- Carries one row of eight magnets on a servo motor's shaft, and the magnetic flux behind them. Three rows stand end to end, each 25.4 mm long.
- Shaft: 23.97 mm, with one straight key through all three rows, 6 mm wide, standing 2.5 mm above a 24 mm circle.
- Against cogging, the rows must sit at −5, 0 and +5 degrees to each other.
- Magnets: flat-backed, 15.4 mm wide, 25.3 mm long, 4.2 mm high in the middle, where their tops lie 25.2 mm from the axis. They are bonded, and a band holds them outwards.
- Each row takes a third of the 20.33 N m peak, at up to 5000 rpm.
- 30,000 a year, and one part number if possible.

One section over its full length, in magnetic steel, at 30,000 a year: that is a pressed and sintered part, with only the bore ground.

The magnets sit on eight flats, 21 mm from the axis. Ribs between them rise to 23.2 mm radius and place each magnet sideways with 0.1 mm of play.

The poles repeat every 45 degrees, so I can turn a row by 5 degrees just by choosing another keyway. There are three, at 0, 130 and 230 degrees. The last two are 5 degrees off a multiple of 45, one either way, and the same hub serves all rows.

The bore is 24 mm, which leaves 0.03 mm on the shaft for adhesive. A press fit would stretch the sintered steel at the keyway corners. Between a keyway and the flat above it, about 6 mm remains.

The part in CadQuery (millimetres):

```python
"""Rotor hub."""

from math import hypot
import cadquery as cq

LEAD_IN = 0.5
POLES = 8
ROW_L = 25.4
SKEW = 5
HUB_BORE = 24
HUB_FLAT = 21
HUB_RIB_R = 23.2
HUB_KEYWAYS = (0, 135 - SKEW, 225 + SKEW)  # one hub serves all rows: each row takes another keyway
MAGNET_W = 15.4
MAGNET_H = 4.2
MAGNET_PLAY = 0.1
KEY_ABOVE = 2.8
KEY_W = 6


def hub_body(bore):
    """Eight flats for the magnets, with a locating rib between each two."""
    flats = (
        cq.Workplane("XY")
        .polarArray(HUB_FLAT + MAGNET_H / 2, 0, 360, POLES)
        .rect(MAGNET_H, MAGNET_W + MAGNET_PLAY)
        .extrude(ROW_L)
    )
    return (
        cq.Workplane("XY")
        .circle(HUB_RIB_R)
        .circle(bore / 2)
        .extrude(ROW_L)
        # The lead-in at each end of the bore for the shaft
        .edges("%CIRCLE")
        .edges(cq.selectors.RadiusNthSelector(0))
        .chamfer(LEAD_IN)
        .cut(flats)
        .edges("|Z")
        .filter(lambda e: hypot(e.Center().x, e.Center().y) > HUB_RIB_R - 0.01)
        .fillet(0.3)
    )


bore = HUB_BORE

hub = hub_body(bore)

keyway = (
    cq.Workplane("XY")
    .box(KEY_W + 0.1, HUB_BORE / 2 + KEY_ABOVE, ROW_L, centered=(True, False, False))
    .edges("|Z")
    .fillet(0.25)
)
for a in HUB_KEYWAYS:
    hub = hub.cut(keyway.rotate((0, 0, 0), (0, 0, 1), a))

result = hub
```
